A flat debris screen, 101.6 mm across and 0.5 mm thick, lies on the floor of a 102 mm recess in a vacuum pump's inlet, and something must keep it from lifting. The recess wall has a square groove, 1.5 mm wide and 103.5 mm across, that starts 0.5 mm above the floor, and a centring ring reaches down to 2.45 mm above the floor. We need 300 a year of a retainer that suits clean high vacuum, comes out from above with pliers when the screen is cleaned, and hardly covers the 96 mm throat below.

An open ring of round wire does this without screws that could fall into the pump. I bend it from 1.5 mm stainless spring wire, which fills the groove's width. Half the wire's thickness sits in the groove; the other half stands out and laps over the screen's edge by 0.55 mm, or 0.35 mm on one side if the screen lies off centre. The wire's top is 2 mm above the floor, clear of the centring ring.

In its groove the hoop covers 335°. Its ends turn inward on a 4 mm radius and run on straight for 4 mm, as ears for the pliers. To leave the groove the ring must shrink by 1.5 mm in diameter, which closes its gap by π x 1.5 = 4.7 mm; the ears stand about 9 mm apart. This changes the bending stress by only 193,000 x 0.75 x (1/50.25 - 1/51) = 42 MPa on average, so the ring opens again each time. But a hoop bent to 103.5 mm outside, the groove's own size, would lie in it without pressing. So I bend the free hoop to 106 mm outside, with the same length of wire: it covers 327°, its ears stand about 16 mm apart, and it presses into the groove when the pliers let go. Pinching it to 102 mm then changes the stress by 193,000 x 0.75 x (1/50.25 - 1/52.25) = 110 MPa on average, which spring wire bears easily.

CAD program (CadQuery, mm):

```python
"""Snap ring, drawn free, as it is bent; z = 0 is the wire's middle, 1.25 mm above the recess floor once fitted."""

import math

import cadquery as cq

SNAP_FREE = 106  # outside; the groove holds it at 103.5, so that it presses
SNAP_WIRE = 1.5
SNAP_ARC = 327  # the same wire covers 335 degrees in the groove
EAR_R = 4
EAR_L = 4

hoop_r = (SNAP_FREE - SNAP_WIRE) / 2
bend_r = hoop_r - EAR_R  # radius at which the bend centres lie
ear_r = bend_r - EAR_L  # radius at which the ears stop
mid = EAR_R * math.sqrt(0.5)


def at(angle, radial, along=0):
    """Point at a distance out along the radius at angle, then along its tangent."""
    a = math.radians(angle)
    return (
        radial * math.cos(a) - along * math.sin(a),
        radial * math.sin(a) + along * math.cos(a),
    )


hoop = (
    cq.Workplane("XY")
    .moveTo(ear_r, -EAR_R)
    .lineTo(bend_r, -EAR_R)
    .threePointArc((bend_r + mid, -mid), (hoop_r, 0))
    .threePointArc(at(SNAP_ARC / 2, hoop_r), at(SNAP_ARC, hoop_r))
    .threePointArc(at(SNAP_ARC, bend_r + mid, mid), at(SNAP_ARC, bend_r, EAR_R))
    .lineTo(*at(SNAP_ARC, ear_r, EAR_R))
)

result = (
    cq.Workplane("YZ", origin=(ear_r, -EAR_R, 0))
    .circle(SNAP_WIRE / 2)
    .sweep(hoop)
)
```
